The last turning piece of a 12 kg robot: tools bolt to its front, a bevel gear drives its rear, and hoses may pass through. Positions run forward from the wrist pivot, mm.
- Tool: face at 100, 62 spigot, 50 bore, eight M4 on 56, first at 22.5 degrees, one 4 mm dowel at the top of that circle.
- Bearing: 60 bore, from 56 to 64.
- Bevel ring: 56 bore from 28 to 56, pressed on, with two 3 mm cross pins at 47. It also holds a 4 mm wide seal from 28 to 32, which must be shut in.
- Fixed sleeve inside: 52 across, ending at 34.5.
- Lip seal: runs on 62, from 70 to 74.
- Zero mark at 77.
- Torque 37 N m; side push 1,050 N at the face.
- Coolant on the outside; 1,000 a year.

The tool face leaves a ring only 6 mm thick between bore and spigot, and the M4 threads sit in the middle of it with 1 mm of metal on either side. Aluminium threads would be at risk there, and a lip seal runs on the same surface. So it's 42CrMo4, turned, then drilled and tapped.

Behind a 65 mm collar the outside steps down, so the bearing and bevel ring go on from behind. The collar stops the bearing, whose seat is 0.01 over size to grip. The tail is 56.03 for a press fit in the bevel ring. Two pins back that up: 37 / 0.028 / 2 = 660 N each, about 93 MPa in shear. The model shows their holes finished, but they're reamed through ring and flange together once the ring is pressed on, as holes made beforehand wouldn't line up. Retaining compound holds the pins.

The tail ends at 32.3, which shuts the inner seal in with 0.3 mm of play. Over its last 3.7 mm the bore opens to 53, to clear the fixed sleeve.

The model, in FreeCAD:

```python
"""Tool flange."""

import math
import FreeCAD as App
import Part
from FreeCAD import Vector

FLANGE_X = 100
PASSAGE = 50  # bore of the J4 shaft and the tool flange
LEAD_IN = 0.5
SLIP = 0.04
PITCH = {3: 0.5, 4: 0.7, 5: 0.8, 6: 1, 8: 1.25, 10: 1.5, 12: 1.75, 20: 1.5}  # M20 is the fine thread of a cable gland


class DOWEL:  # ISO 2338 m6, half in each piece
    d = 4
    hole = 6


K5 = 0.01
DRILL_POINT = 140


class WRIST:
    face = 66
    cap_t = 8


class J6_BEARING:
    bore = 60
    w = 8


class SLEEVE_SEAL:
    bore = 52
    d = 56
    w = 4
    z = 28
    play = 0.3


class BEVEL:
    hub = 64
    seat = SLEEVE_SEAL.d
    grip = 0.03
    pin_x = 47


class SLEEVE:
    d = SLEEVE_SEAL.bore
    end = 34.5
    end_gap = 1.5
    play = 1


class FLANGE:  # tool face: 62 spigot, 50 bore, 8 x M4 and a 4 H7 dowel hole on 56
    d = 62
    pcd = 56
    bolts = 8


def polar(r, angle):
    return r * math.cos(math.radians(angle)), r * math.sin(math.radians(angle))


def circle_of(d, count, start=0):
    """Points evenly spaced on a bolt circle."""
    return [polar(d / 2, start + k * 360 / count) for k in range(count)]


def facing(way, z):
    """The placement at a height on the axis that turns +Z to +X or -X."""
    angle = 90 if way == "+X" else -90
    return App.Placement(Vector(0, 0, z), App.Rotation(Vector(0, 1, 0), angle))


def spin(profile):
    """Revolves (radius, height) about z."""
    points = [Vector(r, 0, z) for r, z in profile]
    face = Part.Face(Part.makePolygon(points + points[:1]))
    return face.revolve(Vector(0, 0, 0), Vector(0, 0, 1), 360)


def tap_drill(d, floor):
    """Diameter and floor of the hole under a thread."""
    return round(d - PITCH[d], 2), floor - 2 * PITCH[d]


def ream_drill(d, floor):
    return round(d - (0.1 if d < 5 else 0.2), 2), floor - 1


def drill_tip(d):
    return d / 2 / math.tan(math.radians(DRILL_POINT / 2))


def make_hole(d, top, floor, drill=None):
    """The solid of a hole along z; drill gives the core diameter and floor below a thread or a reamed fit."""
    profile = [(0, top), (d / 2, top), (d / 2, floor)]
    if drill:
        core, core_floor = drill(d, floor)
        profile += [(core / 2, floor), (core / 2, core_floor), (0, core_floor - drill_tip(core))]
    else:
        profile.append((0, floor - drill_tip(d)))
    return spin(profile)


def step(d, z0, z1, low=0, high=0):
    """One diameter of a turned profile, with chamfers at its ends; in a bore they are negative."""
    r = d / 2
    return [*([(r - low, z0)] if low else []), (r, z0 + abs(low)), (r, z1 - abs(high)), *([(r - high, z1)] if high else [])]


J6_BEARING_X = WRIST.face - J6_BEARING.w - 2
RING_PIN = make_hole(3, BEVEL.hub / 2, PASSAGE / 2 - 1, ream_drill)
RING_PINS = [RING_PIN.transformed(facing(way, BEVEL.pin_x).toMatrix()) for way in ("+X", "-X")]
FLANGE_BOLTS = circle_of(FLANGE.pcd, FLANGE.bolts, 180 / FLANGE.bolts)
COLLAR_X = J6_BEARING_X + J6_BEARING.w
FLANGE_REAR, FLANGE_BORE_X = SLEEVE_SEAL.z + SLEEVE_SEAL.w + SLEEVE_SEAL.play, SLEEVE.end + SLEEVE.end_gap
outside = [*step(BEVEL.seat + BEVEL.grip, FLANGE_REAR, J6_BEARING_X + 0.3, LEAD_IN),
           *step(J6_BEARING.bore + K5, J6_BEARING_X + 0.3, COLLAR_X, 0.3),
           *step(FLANGE.d + 3, COLLAR_X, COLLAR_X + 3),
           *step(FLANGE.d - SLIP / 2, COLLAR_X + 3, FLANGE_X, 0, 0.3)]
bore = [*step(SLEEVE.d + SLEEVE.play, FLANGE_REAR, FLANGE_BORE_X),
        *step(PASSAGE, FLANGE_BORE_X, FLANGE_X, -0.3, -0.3)]

# tool screws
screw_hole = make_hole(4, FLANGE_X, FLANGE_X - 9.5, tap_drill)
TOOL_FLANGE_CUTS = [screw_hole.translated(Vector(x, y, 0)) for x, y in FLANGE_BOLTS]

# tool dowel
dowel_hole = make_hole(DOWEL.d, FLANGE_X, FLANGE_X - DOWEL.hole, ream_drill)
TOOL_FLANGE_CUTS.append(dowel_hole.translated(Vector(0, FLANGE.pcd / 2, 0)))

# J6 zero mark
FLANGE_MARK = make_hole(2, FLANGE.d / 2 + 0.1, FLANGE.d / 2 - 0.8)
FLANGE_MARK = FLANGE_MARK.transformed(facing("-X", WRIST.face + WRIST.cap_t + 3).toMatrix())

flange = spin(outside + bore[::-1])
for hole in [*TOOL_FLANGE_CUTS, *RING_PINS, FLANGE_MARK]:
    flange = flange.cut(hole)

result = flange
Part.show(result)
```
